At the end of a robot's forearm, two cheeks take a servo by its tail. This part goes round them and keeps them closed on it. Datum: the servo's output axis, level and across the arm.

- The cheeks are 27.6 mm high, 40 mm over their outer faces, and run from the forearm's end face, 43.5 mm behind the axis, to 19 mm behind it. The servo between them is 24.7 mm high. They stand 32.1 mm apart, and from the end face to 35.2 mm behind the axis the forearm is solid between them, as high as the servo.
- It goes on from the front, before the servo.
- Screw heads 3.8 mm across then stand on the cheeks: 29 mm behind the axis on the right, 32.75 mm on the left, 10.25 mm above and below.
- Two plugs leave on the left, 15 mm behind the axis, within 9.8 mm above and below it.
- The wrist's fork, 12 mm in radius, turns about the axis.
- The servo stalls at 2.94 N m and gets warm; it cuts off at 55 °C.
- Needed: 200 a year, half with left and right swapped.

A closed sleeve keeps the cheeks from spreading when a side load on the wrist turns the servo against them. The stall torque acts along the cheeks and doesn't spread them: the four screws, 10.4 mm from their common middle, can hold it alone with 2940 / (4 × 10.4) = 71 N each. The sleeve is 27.5 mm long and ends 16 mm behind the axis, 4 mm clear of the turning fork.

The bore follows the cheeks with 0.1 mm on each side, but 0.3 mm at their inner faces. I print the sleeve in PLA, standing on its rear end, so that the bore is upright and comes out true. The cable clip then starts 10.5 mm above the bed and juts out 3.8 mm, so it needs a support under it. PLA softens at about 60 °C, only 5 °C above the servo's cut-off; for long, hard work, print the sleeve in PETG, which softens at about 80 °C.

The side walls are 5.9 mm thick and have 4.2 mm holes over the screws. The heads stand in these holes and key the sleeve in place, so it needs no screws of its own. Above and below the servo the wall is about 3.5 mm, pierced by eleven small diamonds on each face. Seven of them let heat out; the four at the rear lie mostly over the solid end of the forearm and do little.

The front edge on the left is cut back 4 mm over a width of 22 mm, where the plugs come out. A cable clip sits on the same side. Turned over, it fits the swapped arms too.

CAD program (FreeCAD, mm):

```python
"""Wrist holder. The origin is on the servo's output axis, midway between the cheeks; x points forward, y up and z to the right, so DOWN is the arm's left."""

import FreeCAD as App
import Part
from FreeCAD import Vector

SNUG = 0.05                     # a side, round a servo; the printer is set to it with a gauge
LEAD_IN, DIAMOND_TIP = 0.6, 0.7
M2_HEAD = 4.2
SERVO_W = 24.7
SERVO_FACE = 16
SCREW_Y = 10.25
SCREW_FAR = {1: -29, -1: -32.75}
POCKET_W = SERVO_W / 2 + SNUG
POCKET_H = SERVO_FACE + SNUG
SPIGOT_W = 13.8
SPIGOT_H = 20
SLEEVE_X, SLEEVE_CORNER = (-43.5, -16), 4.5
WRIST_SLEEVE = (16, 26)
SLEEVE_NOTCH = (-20, 11)
SLEEVE_DIAMOND = (5, 4.4)
WRIST_VENTS = [(6.5 * i, 10 * j) for i in (-1, 1) for j in (-1.5, -0.5, 0.5, 1.5)] + [(0, 10 * j) for j in (-1, 0, 1)]
WRIST_HOLDER_CLIP = -29
CLIP = [(0.7, 2.2), (0.7, 3.8), (4.2, 3.8), (5.6, 2.2), (5.6, -1), (3, -1), (3, 2.2)]
DOWN = Vector(0, 0, -1)
FORWARD = Vector(1, 0, 0)


def both(half):
    """An outline from its half on the side of +v."""
    return [*half, *((u, -v) for u, v in reversed(half) if v)]


def slab(corners, travel):
    """A flat outline, extruded along a vector."""
    return Part.Face(Part.makePolygon([*corners, corners[0]])).extrude(travel)


def diamonds(spots, size, y0, y1):
    a, b = size[0] / 2, size[1] / 2
    corners = [Vector(a, y0, 0), Vector(0, y0, b), Vector(-a, y0, 0), Vector(0, y0, -b)]
    diamond = slab(corners, Vector(0, y1 - y0, 0))
    diamond = diamond.makeFillet(DIAMOND_TIP, [e for e in diamond.Edges if e.BoundBox.YLength > 1])
    return [diamond.translated(Vector(x, 0, z)) for x, z in spots]


def mouth(w, h, x):
    """The lead-in chamfer of a square pocket that opens at x."""
    sections = []
    for e, depth in ((LEAD_IN + 0.1, -0.1), (-0.1, LEAD_IN + 0.1)):
        corners = [Vector(x + depth, y, z) for y, z in ((-w - e, -h - e), (w + e, -h - e), (w + e, h + e), (-w - e, h + e))]
        sections.append(Part.makePolygon([*corners, corners[0]]))
    return Part.makeLoft(sections, True, True)


def case_screws(side):
    return [(SCREW_FAR[side], SCREW_Y), (SCREW_FAR[side], -SCREW_Y)]


def cable_clip(at, along, out, length):
    """Two hooks that face each other over a lead."""
    across = out.cross(along)
    start = at - along * (length / 2)
    return [slab([start + across * (s * u) + out * v for u, v in CLIP], along * length) for s in (1, -1)]


def spigot_outline(play=0.0):
    inner = POCKET_H - 3 * play
    quarter = [(SERVO_W / 2 + play, inner), (SPIGOT_W + play, inner), (SPIGOT_W + play, SPIGOT_H + play)]
    half = [*quarter, *((-u, v) for u, v in reversed(quarter))]
    return both(half)


def sleeve(w, h, vents):
    """A perforated sleeve in its servo's own frame; it is keyed by the heads of the servo's screws."""
    rear, front = SLEEVE_X
    length = front - rear
    body = Part.makeBox(length, 2 * w, 2 * h, Vector(rear, -w, -h))
    body = body.makeFillet(SLEEVE_CORNER, [e for e in body.Edges if e.BoundBox.XLength > 1])
    body = body.makeChamfer(0.8, [e for e in body.Edges if e.BoundBox.XLength < 0.01])
    body = body.cut(slab([Vector(rear, y, z) for y, z in spigot_outline(SNUG * 2)], Vector(length, 0, 0)))
    body = body.cut(mouth(POCKET_W, SPIGOT_H, rear))
    notch_x, notch_y = SLEEVE_NOTCH
    body = body.cut(Part.makeBox(front - notch_x, 2 * notch_y, h, Vector(notch_x, -notch_y, -h)))
    for side in (1, -1):
        for x, y in case_screws(side):
            body = body.cut(Part.makeCylinder(M2_HEAD / 2, h - SERVO_FACE, Vector(x, y, side * SERVO_FACE), Vector(0, 0, side)))
    for vent in diamonds([((rear + front) / 2 + x, z) for x, z in vents], SLEEVE_DIAMOND, -w, w):
        body = body.cut(vent)
    return body


w, h = WRIST_SLEEVE
holder = sleeve(w, h, WRIST_VENTS)
holder = holder.multiFuse(cable_clip(Vector(WRIST_HOLDER_CLIP, 0, -h), FORWARD, DOWN, 8)).removeSplitter()

result = holder
Part.show(result)
```
